Inside a robot's tubular lifting slide a screw hangs from two bearings. This part carries those bearings and hands the screw's pull to the slide.

Datum: the screw's axis, z = 0 on a shoulder inside the slide.
- Slide bore 40 mm above the shoulder, 37 below it.
- Radial bearing 8 × 19 × 6, fitted from below, lower face at z = 0; its inner ring is 11.5 mm across.
- Thrust bearing 8 × 19 × 7 above it, underside at z = 8.5, with a thin M8 nut, 13 across flats, on top.
- A motor cup of 40 mm stands on this part at z = 19 and centres on it with a 33 mm bore.
- The screw pulls down with 490 N; the drive can peak at 1200 N.
- Some damp. 20 needed yearly.

The screw's pull comes down through the thrust bearing, so a 2.5 mm lip between the two bearings takes it. At 1200 N the lip's shear is 1200 / (π × 19 × 2.5) = 8 MPa, little for 6061-T6. From there the load goes down the wall to the slide's shoulder.

The lip's hole is 13 mm, which clears the radial bearing's turning inner ring. That bearing sits in a bore 0.01 mm under its size, a light press, and can't drop out while the drive is assembled.

Above the thrust bearing the bore opens to 24 mm, so a socket fits over the nut. A 2.5 mm high spigot of 32.96 mm centres the motor cup, which keeps motor and screw in line. The outside is 39.96, a slip fit in the slide.

The cup is turned from bar, one bearing seat from each end.

The model, in CadQuery:

```python
"""Bearing cup. The radial bearing lies under its lip, the thrust bearing on it."""

import cadquery as cq

LEAD_IN = 0.5
FIT, TIGHT = 0.04, 0.02  # FIT comes off a spigot that slips into its bore, half of TIGHT off the bore that the radial bearing is pressed into
B698 = (8, 19, 6)
THRUST = (8, 19, 7)
CUP_HOLE = 13
CUP_D = 40
CUP_H = 19
CUP_LIP = 2.5
CUP_SPIGOT = 33


lip = B698[2] + CUP_LIP
top = CUP_H + 2.5
cup = (
    cq.Workplane("XY")
    .circle((CUP_D - FIT) / 2)
    .extrude(CUP_H)
    .faces(">Z")
    .workplane()
    .circle((CUP_SPIGOT - FIT) / 2)
    .extrude(top - CUP_H)
    .faces(">Z")
    .chamfer(LEAD_IN)
)

# Seat of the thrust bearing
cup = (
    cup.faces(">Z")
    .workplane()
    .cboreHole(THRUST[1], 24, top - (lip + THRUST[2] - 1), depth=top - lip)
    .faces("|Z")
    .faces(">Z[-3]")
    .edges(cq.selectors.RadiusNthSelector(0))
    .chamfer(0.3)
)

# Seat of the radial bearing, and the hole through the lip
cup = (
    cup.faces("<Z")
    .workplane()
    .cboreHole(CUP_HOLE, B698[1] - TIGHT / 2, B698[2])
    .faces("<Z")
    .chamfer(0.3)
)

result = cup
```
